In a small model helicopter, a servo raises and tilts the rotor's control plate through a rod. This is that rod, for two of the three servos.

Datum: the centre of the hole in the servo's horn.
- The horn is 1.4 mm thick. Its hole lies level, 1.22 mm at the waist and 1.6 mm at both mouths.
- The control plate's ball is 35 mm above the datum and about 2 mm to the side: toward the servo on one, away from it on the other.
- A plastic link sits on that ball. It has an M1.2 x 0.25 thread 6.6 mm deep, whose mouth is 11 mm from the ball's centre.
- Push and pull: 12 N when the servo stalls.
- The length must be adjustable, and play at the horn must stay near 0.02 mm.
- 60,000 a year.

The rod hooks into the horn without a further piece and screws into the link. I bend it from 1.2 mm stainless wire, half hard. That fills the 1.22 mm hole with 0.02 mm of play and is also the right size for an M1.2 thread.

The hook is a Z-bend. The wire crosses the horn's hole, with 1.8 mm from the hole's centre to the shank on one side and to a 3 mm tail on the other. The bends have a radius of 1.2 mm on the wire's centre line.

The crank puts the shank 1.8 mm off the hole's centre. At 12 N that bends the wire with 22 N mm, or 127 MPa, and the direct load adds 11 MPa. Half-hard 304 carries that easily.

The shank ends 30 mm above the hole. Of its 8 mm of thread, 6 mm sit in the link and 2 mm stay outside. The link's thread is 6.6 mm deep, so the rod can be set at most 0.6 mm shorter. Set 2 mm longer, it still has 4 mm in the link.

The part in CadQuery (millimetres):

```python
"""Short pushrod."""

import cadquery as cq

SWASH_Z = 142
SERVO_HIGH = 107
WIRE_D, WIRE_BEND, WIRE_CRANK, WIRE_TAIL, WIRE_SHORT_OF_BALL = 1.2, 1.2, 1.8, 3, 5
length = SWASH_Z - SERVO_HIGH

path = (
    cq.Workplane("XZ")
    .moveTo(-WIRE_CRANK, -WIRE_TAIL)
    .lineTo(-WIRE_CRANK, -WIRE_BEND)
    .tangentArcPoint((-WIRE_CRANK + WIRE_BEND, 0), relative=False)
    .lineTo(WIRE_CRANK - WIRE_BEND, 0)
    .tangentArcPoint((WIRE_CRANK, WIRE_BEND), relative=False)
    .lineTo(WIRE_CRANK, length - WIRE_SHORT_OF_BALL)
)

result = (
    cq.Workplane("XY", origin=(-WIRE_CRANK, 0, -WIRE_TAIL))
    .circle(WIRE_D / 2)
    .sweep(path)
)
```
